The fixed half of an outrunner motor for a drone's propeller. Datum: the face that sits on the motor pod, z towards the propeller.

- Pod wall: locating hole 22.05, four M4 screws on a 32 mm circle, entering 7 mm.
- Stator: bore 22.04, outside 59, stack from z 9.5 to 20.5; coils stand out 1.7 at both ends. It is glued on.
- Two bearings 8 x 16 x 5, at z -2 to 3 and 19 to 24. The upper one is fixed with glue; the lower slides against a wave washer 0.9 high.
- Three phase leads pass 26 mm off the axis, through a grommet for a 9 mm hole in a 1.5 mm panel.
- The turning can is 68 in diameter and starts at z 8.
- Thrust 92 N, torque 3 N m at peak.
- Spray gets in and must get out; the motor needs air.
- 480 a year.

Bearings, stator and pod must share one axis, so I turn the part from 6061 and mill only what is not round. A 22 mm post carries the stator outside and both bearings inside, with 3 mm of wall round their seats. The seats are 16.02 mm, so that the bearings slip in, and a 14 mm bore between them leaves shoulders.

A 26 mm shoulder seats the stack at 9.5 mm. Below it the solid middle, 7.5 mm thick, takes the four M4 threads. Outside it a recess leaves a 1.5 mm floor, which fits the grommet and gives the leads room, and a 2 mm rim.

Two rows of twelve slots, 1.2 mm high, open the rim for air and water. One notch is milled in the rim. The rim's outer edges are chamfered 0.3 mm, because hands touch them.

CAD program (CadQuery, mm):

```python
"""Motor base."""

import math
import cadquery as cq

POD_D = 68
RING_H = 7.5
RING_BREAK = 0.3
PILOT_D, PILOT_H, POST_TOP = 22, 2, 24
MOTOR_PCD = 32
PHASE_X = -26
PHASE_D = 9
STACK_Z = 9.5
BEARING_D = 16
BEARING_W = 5
SEAT_D = BEARING_D + 0.02
WAVE_H = 0.9
POST_BORE = 14
SHOULDER_D = 26
RECESS = (39, 64)
BASE_FLOOR = 1.5
VENTS, VENT_W, VENT_ARC, VENT_SAW, VENT_DEPTH = 12, 1.2, 1, 20, 3.2
BASE_NOTCH_W, BASE_NOTCH_H = 12, 5.6
BASE_VENTS = (2.4, 5)
VENT_PATH = (POD_D + VENT_SAW) / 2 - VENT_DEPTH


def turn(x, y, angle):
    a = math.radians(angle)
    return x * math.cos(a) - y * math.sin(a), x * math.sin(a) + y * math.cos(a)


def turned(*points):
    """A profile of (diameter, z) points, revolved about z."""
    return (
        cq.Workplane("XZ")
        .polyline([(d / 2, z) for d, z in points])
        .close()
        .revolve(360, (0, 0, 0), (0, 1, 0))
    )


def vent(z):
    r = VENT_SAW / 2
    inner, outer = VENT_PATH - r, VENT_PATH + r
    return (
        cq.Workplane("XY", origin=(0, 0, z))
        .moveTo(inner, 0)
        .threePointArc(turn(inner, 0, VENT_ARC / 2), turn(inner, 0, VENT_ARC))
        .threePointArc(turn(VENT_PATH, r, VENT_ARC), turn(outer, 0, VENT_ARC))
        .threePointArc(turn(outer, 0, VENT_ARC / 2), (outer, 0))
        .threePointArc((VENT_PATH, -r), (inner, 0))
        .close()
        .extrude(VENT_W)
    )


low, top = -PILOT_H, POST_TOP
base = turned(
    (SEAT_D + 0.6, low), (PILOT_D - 0.6, low), (PILOT_D, low + 0.3), (PILOT_D, 0), (POD_D - 2 * RING_BREAK, 0), (POD_D, RING_BREAK),
    (POD_D, RING_H - RING_BREAK), (POD_D - 2 * RING_BREAK, RING_H), (SHOULDER_D, RING_H), (SHOULDER_D, STACK_Z), (PILOT_D, STACK_Z),
    (PILOT_D, top - 0.5), (PILOT_D - 1, top), (SEAT_D + 0.6, top), (SEAT_D, top - 0.3), (SEAT_D, top - BEARING_W), (POST_BORE, top - BEARING_W),
    (POST_BORE, low + BEARING_W + WAVE_H), (SEAT_D, low + BEARING_W + WAVE_H), (SEAT_D, low + 0.3),
)

recess = (
    cq.Workplane("XY", origin=(0, 0, BASE_FLOOR))
    .circle(RECESS[1] / 2)
    .circle(RECESS[0] / 2)
    .extrude(RING_H - BASE_FLOOR)
)
base = base.cut(recess)

for z in BASE_VENTS:
    slot = vent(z)
    for k in range(VENTS):
        base = base.cut(slot.rotate((0, 0, 0), (0, 0, 1), 360 * k / VENTS))

notch = (
    cq.Workplane("XY", origin=(0, POD_D / 2, 0))
    .box(BASE_NOTCH_W, 12, BASE_NOTCH_H, centered=(True, True, False))
    .edges("|Z")
    .fillet(3)
)
motor_screws = cq.Workplane("XY").polarArray(MOTOR_PCD / 2, 45, 360, 4).circle(4 / 2).extrude(RING_H)
phase_hole = cq.Workplane("XY").center(PHASE_X, 0).circle(PHASE_D / 2).extrude(BASE_FLOOR)

result = base.cut(notch).cut(motor_screws).cut(phase_hole)
```
